The deck closes the top of an 890 mm radio-controlled racing boat and carries its hatch. Positions are ahead of the transom; heights are above the keel.

- Bonds onto the edge of a 3 mm hull wall. Edge height: 63 mm at the transom, 88 at 700, 82.5 at the bow.
- Half breadth of that edge: 119 mm at the transom, 122 at 230, 85 at 700, closing at the bow.
- Takes a loose hatch 456 × 124 mm, 2 mm thick, corner radius 10, from 34 to 490. The hatch lies flush, is supported all round and is taped down for each run.
- Hands and a battery pack 47 × 48 × 138 mm pass through the opening.
- A separate stiffener is bonded underneath.
- Sun, spray and salt water; wave slap from above.
- 300 a year.

A shallow shell this large, at 300 a year, suits sheet forming: one tool, then a router for the edge and opening. ASA stands sunlight without paint. The skin is 2 mm.

A flat sheet would drum, so the section is curved throughout: a crowned centre, a gutter each side and a rounded ridge that falls to the edge. The edge is a lip 1.4 mm high with 2 degrees of draft, so the deck leaves its tool. Aft, the deck slopes down at 25 degrees to meet the transom at the same lip.

The hatch lies in a recess 2.05 mm deep, which puts its 2 mm skin flush for the tape. There is 0.8 mm of gap round it. The opening is 444 × 112 mm, so 6 mm of ledge supports the hatch on every side and the pack still passes easily.

The part in CadQuery (millimetres):

```python
"""Deck."""

import math
import cadquery as cq

LENGTH = 890
WALL = 2
HALF_BEAM, BEAM_X, TRANSOM_HALF, BOW_FULLNESS, BOW_BLUNT = 122, -230, 119, 3.45, 6
SHEER = (63, (-700, 88), 82.5)
LIP, LIP_DRAFT = 1.5, 2
GUTTER_AT, RIDGE_AT = 0.65, 0.85  # shares of the half beam
CROWN = (9.5, (-600, 13.5), 13)
GUTTER = (5.5, (-400, 4.5), 5)
RIDGE = (12.5, (-400, 8.5), 9)
BEVEL = 25  # the deck's slope down to the transom
HATCH_X0, HATCH_X1, HATCH_HALF, HATCH_R, HATCH_GAP = -490, -34, 62, 10, 0.8
LEDGE, RECESS = 6, 2.05
SEAM = 0.1
sin, cos, tan = (lambda angle, f=f: f(math.radians(angle)) for f in (math.sin, math.cos, math.tan))


def fair(x, aft, peak, bow, power=2):
    """A line of the boat: two parabolas that meet level at the peak."""
    at, top = peak
    if x > at:
        return top + (aft - top) * (1 - x / at) ** 2
    return top + (bow - top) * ((at - x) / (LENGTH + at)) ** power


def sheer_z(x):
    return fair(x, *SHEER)


def half_beam(x):
    if x > BEAM_X:
        return fair(x, TRANSOM_HALF, (BEAM_X, HALF_BEAM), 0)
    pointed, nose = (1 - ((BEAM_X - at) / (LENGTH + BOW_BLUNT + BEAM_X)) ** BOW_FULLNESS for at in (x, -LENGTH - 0.5))
    return HALF_BEAM * math.sqrt(max(pointed**2 - nose**2, 0) / (1 - nose**2))


def stations(aft, fore, count=26):
    """Frames from aft to fore, closer together toward the bow."""
    return [aft + (fore - aft) * sin(90 * k / count) for k in range(count + 1)]


def deck_z(x, y):
    """The deck's skin: a crowned centre, a gutter, and a rounded ridge that falls to the lip."""
    v, taper = abs(y) / half_beam(x), (half_beam(x) / HALF_BEAM) ** 0.7 * min(1, 0.4 + half_beam(x) / 60)
    crown, gutter, ridge = (fair(x, *line) * taper for line in (CROWN, GUTTER, RIDGE))
    if v <= GUTTER_AT:
        return sheer_z(x) + LIP + crown - (crown - gutter) * (v / GUTTER_AT) ** fair(x, 2, (-600, 3.5), 2.5)
    bend = lambda u: math.hypot(u - RIDGE_AT, fair(x, 0.03, (-500, 0.08), 0.1))
    tent = lambda u: (bend(GUTTER_AT) * (1 - u) + bend(1) * (u - GUTTER_AT)) / (1 - GUTTER_AT) - bend(u)
    chord = lambda u: gutter * (1 - u) / (1 - GUTTER_AT)
    return sheer_z(x) + LIP + chord(v) + (ridge - chord(RIDGE_AT)) * tent(v) / tent(RIDGE_AT)


def under(skin, x, y, wall):
    """The height that lies wall under a skin, measured square to it."""
    steep = min(math.hypot(1, (skin(x + 0.1, y) - skin(x - 0.1, y)) / 0.2), 1.2)
    return min(skin(x, y + wall * sin(angle)) - wall * steep * cos(angle) for angle in range(-60, 61, 5)) if wall else skin(x, y)


def curve(points):
    return cq.Edge.makeSpline(points, parameters=list(range(len(points))))


def closed(edges, *corners):
    """A frame from its curved top and the corners under it."""
    ends = [edges[-1].endPoint(), *corners, edges[0].startPoint()]
    return cq.Wire.assembleEdges([*edges, *(cq.Edge.makeLine(a, b) for a, b in zip(ends, ends[1:]))])


def ceiling(x, y, wall):
    return under(deck_z, x, y, wall * (1 + 0.06 * max(0, 1 - half_beam(x) / 60)))  # the sheet stays thicker in the bow


def deck_frame(x, wall, below):
    side = half_beam(x) - wall * math.hypot(1, (half_beam(x + 0.1) - half_beam(x - 0.1)) / 0.2)
    gutter = min(GUTTER_AT * half_beam(x), 0.8 * side)
    spot = lambda y: cq.Vector(x, y, ceiling(x, y, wall))
    wing = [gutter + (side - gutter) * k / 8 for k in range(9)]
    tops = [curve([spot(y) for y in run]) for run in ([-y for y in wing[::-1]], [gutter * k / 6 for k in range(-6, 7)], wing)]
    foot = side + (LIP + below) * tan(LIP_DRAFT)
    return closed(tops, *(cq.Vector(x, y, sheer_z(x) - below) for y in (foot, -foot)))


DECK_BEVEL = cq.Plane(origin=(0, 0, SHEER[0] + LIP), xDir=(0, 1, 0), normal=(sin(BEVEL), 0, cos(BEVEL)))


def deck_body(wall=0.0, below=-SEAM):
    """The deck as a solid down to the sheer, or with wall the room under it."""
    body = cq.Solid.makeLoft([deck_frame(x, wall, below) for x in stations(-wall, -LENGTH + 1.2 * wall)])
    above = cq.Workplane(DECK_BEVEL).workplane(offset=-wall).rect(400, 400).extrude(100)
    return cq.Workplane(obj=body).cut(above)


def slab(skin, wall, frames, ribs):
    """What lies more than wall under a skin, over the hatch and a little round it."""
    wires, half = [], HATCH_HALF + 7
    for k in range(frames + 1):
        x = HATCH_X0 - 10 + (HATCH_X1 - HATCH_X0 + 20) * k / frames
        top = curve([cq.Vector(x, y, under(skin, x, y, wall)) for y in (half * j / ribs for j in range(-ribs, ribs + 1))])
        wires.append(closed([top], *(cq.Vector(x, y, 40 - wall) for y in (half, -half))))
    return cq.Workplane(obj=cq.Solid.makeLoft(wires))


def hatch_prism(grow):
    return (
        cq.Workplane("XY", origin=((HATCH_X0 + HATCH_X1) / 2, 0, 50))
        .rect(HATCH_X1 - HATCH_X0 + 2 * grow, 2 * (HATCH_HALF + grow))
        .extrude(90)
        .edges("|Z")
        .fillet(HATCH_R + grow)
    )


def recess(wall=0.0):
    """The hatch's seat in the deck, or with wall the sheet round it as well."""
    seat = hatch_prism(HATCH_GAP + wall).translate((-wall / 10, 0, 0)).cut(slab(deck_z, RECESS + wall, 10, 6))
    if not wall:
        return seat
    solid = seat.solids().val()
    floor = cq.Workplane(obj=solid).faces("<Z").val()
    edges = floor.Edges()
    # chamfer measures its first length on the first face of the edge; the longer one belongs on the floor
    lengths = [1.05 * wall, 0.95 * wall]
    if not edges[0].ancestors(solid, "Face").Faces()[0].isSame(floor):
        lengths.reverse()
    return cq.Workplane(obj=solid.chamfer(*lengths, edges))


deck = (
    deck_body()
    .cut(recess())
    .cut(deck_body(WALL, 3).cut(recess(WALL)))
    .cut(hatch_prism(-LEDGE))
)

result = deck
```
